The output flange of a robot joint has an 18 mm H7 bore, open to the front. Close it for good against dust and grease, and give the output encoder's rod something to screw into.

Take the flange's front face as datum. The bore runs 7.5 mm deep to a shoulder, behind which a 12 mm hole continues. The customer's spigot enters the first 2.5 mm, so leave that free. The rod comes from behind on the axis; it has an M2 thread 3.5 mm long and a 2.5 mm shank whose shoulder must seat 10 mm behind the datum. A rotating hollow shaft begins at 11 mm. The plug turns with the flange and carries no load except the rod's tightening. It is visible from outside. We build 1,000 joints a year.

A plain pressed disc would close the bore, but the rod also needs thread depth and a seat 10 mm down. So the plug is a 4 mm disc with a 6 mm stub behind it, 2.5 mm long, which ends 1 mm short of the rotating shaft.

The disc is 0.04 mm over the bore and presses against the shoulder, which fixes its depth. An O-ring sits in a groove 0.8 mm deep; its 1 mm cord is squeezed by 20%. The M2 thread is 4.3 mm deep and blind, so nothing leaks through it.

The front is crowned by 0.5 mm, which leaves 3 mm for the spigot at the centre. Free-cutting steel suits such a small turned and tapped part, and nickel plating protects the face that shows.

CAD program (CadQuery, mm):

```python
"""Centre plug.

Z runs backwards along the bore; z = 0 is the rim of the disc's front, 3.5 mm behind the flange's front face.
"""

import math
import cadquery as cq

TURNED_PRESS = 0.04
EDGE = 0.3
LEAD_IN = 0.5
THREADS = {2: (0.4, 1.6, 2.4), 2.5: (0.45, 2.05, 2.7), 3: (0.5, 2.5, 3.4), 5: (0.8, 4.2, 5.5)}
DRILL_POINT = 140
PILOT_R = 9
PLUG_Z = (0, 4)
PLUG_CROWN = 0.5
PLUG_STUB = (3, 6.5)
PLUG_GROOVE_Z, PLUG_GROOVE_W, PLUG_GROOVE_DEPTH = 1.3, 1.3, 0.8
ROD_SCREW = 2
ROD_THREAD = 3.5


def revolved(points):
    """A turned body from its (r, z) half section."""
    return cq.Workplane("XZ").polyline(points).close().revolve(360, (0, 0), (0, 1))


def groove(root, z, width):
    return cq.Workplane("XY", origin=(0, 0, z)).circle(root + 2).circle(root).extrude(width)


def tap_drill_depth(size, depth):
    return round(depth + 1.6 * THREADS[size][0], 1)


def tapped_hole(size, depth, top):
    """The room of a tapped blind hole with its pilot, going down from z = top."""
    drill, drilled = THREADS[size][1], tap_drill_depth(size, depth)
    point = drill / 2 / math.tan(math.radians(DRILL_POINT / 2))
    section = [(0, 0), (size / 2, 0), (size / 2, depth), (drill / 2, depth), (drill / 2, drilled), (0, drilled + point)]
    return revolved([(r, top - z) for r, z in section])


def thread_depth(length, grip):
    """Thread for a screw of that length through that grip, with room under its tip."""
    return length - grip + 0.8


PLUG_R, PLUG_THREAD = PILOT_R + TURNED_PRESS / 2, thread_depth(ROD_THREAD, 0)
PLUG_SECTION = [
    (0, PLUG_Z[0] - PLUG_CROWN),
    (PLUG_R - 1, PLUG_Z[0]),
    (PLUG_R - 0.2, PLUG_Z[0]),
    (PLUG_R, PLUG_Z[0] + 0.2),
    (PLUG_R, PLUG_Z[1] - LEAD_IN),
    (PLUG_R - LEAD_IN, PLUG_Z[1]),
    (PLUG_STUB[0], PLUG_Z[1]),
    (PLUG_STUB[0], PLUG_STUB[1] - EDGE),
    (PLUG_STUB[0] - EDGE, PLUG_STUB[1]),
    (0, PLUG_STUB[1]),
]

# O-ring groove and the encoder rod's thread
result = (
    revolved(PLUG_SECTION)
    .cut(groove(PILOT_R - PLUG_GROOVE_DEPTH, PLUG_GROOVE_Z, PLUG_GROOVE_W))
    .cut(tapped_hole(ROD_SCREW, PLUG_THREAD, PLUG_STUB[1]))
)
```
